Each of two steering servos in an underwater vehicle needs an arm that turns its rotation into the stroke of a push rod, 25° each way, in a dry compartment. The servo shaft ends in a 7 mm square, 3.8 mm high, above a 12 mm shoulder, with an M3 thread in its end; the rod's 4 mm stainless pin must run 20 mm from the shaft's centre. The servo's peak is 6 N m, which puts up to 350 N into the rod at the end of travel, and 120 arms are needed a year.

The pin turns directly in the arm, so I choose phosphor bronze, which runs well on stainless steel without a separate bush. A flat outline, laser-cut from 4 mm sheet, is enough; the pin hole is then reamed to 4 mm and the square broached.

At 4 mm the arm stands 0.2 mm above the 3.8 mm square, so a washer and screw in the shaft's end clamp it on the shoulder. Its friction holds the arm still within the square's 0.08 mm of play at light steering loads; at peak torque the square drives.

The hub has 8 mm radius, leaving 3 mm outside the square's corners, and the arm tapers to an eye of 4.5 mm radius. At peak torque the cross force is 300 N. At the edge of the square, 16.5 mm from the pin, the arm is 15 mm wide less the 7.08 mm hole, and that bends it with 37 MPa. Pin pressure is 350 / (4 × 4) = 22 MPa.

The part in FreeCAD (millimetres):

```python
"""Crank. Its broached square slips onto the servo's shaft, and its screw clamps it on the shaft's shoulder."""

import math
import FreeCAD as App
import Part
from FreeCAD import Vector

CRANK_R = 20
LINK_T = 4
EYE_R = 4.5
CRANK_HUB_R = 8
SERVO_SQUARE = 7
SQUARE_PLAY = 0.08

broached = True

lean = math.asin((CRANK_HUB_R - EYE_R) / CRANK_R)
hub, eye = [Vector(r * math.cos(lean), y + r * math.sin(lean), 0) for r, y in ((CRANK_HUB_R, 0), (EYE_R, CRANK_R))]
hub_left, eye_left = Vector(-hub.x, hub.y, 0), Vector(-eye.x, eye.y, 0)
outline = Part.Wire([
    Part.LineSegment(hub, eye).toShape(),
    Part.Arc(eye, Vector(0, CRANK_R + EYE_R, 0), eye_left).toShape(),
    Part.LineSegment(eye_left, hub_left).toShape(),
    Part.Arc(hub_left, Vector(0, -CRANK_HUB_R, 0), hub).toShape(),
])
crank = Part.Face(outline).extrude(Vector(0, 0, LINK_T))

if broached:
    side = SERVO_SQUARE + SQUARE_PLAY
    bore = Part.makeBox(side, side, LINK_T, Vector(-side / 2, -side / 2, 0))
else:
    bore = Part.makeCylinder(SERVO_SQUARE / 2 - 0.2, LINK_T)
reamed = Part.makeCylinder(4 / 2, LINK_T, Vector(0, CRANK_R, 0))

result = crank.cut(bore).cut(reamed)
Part.show(result)
```
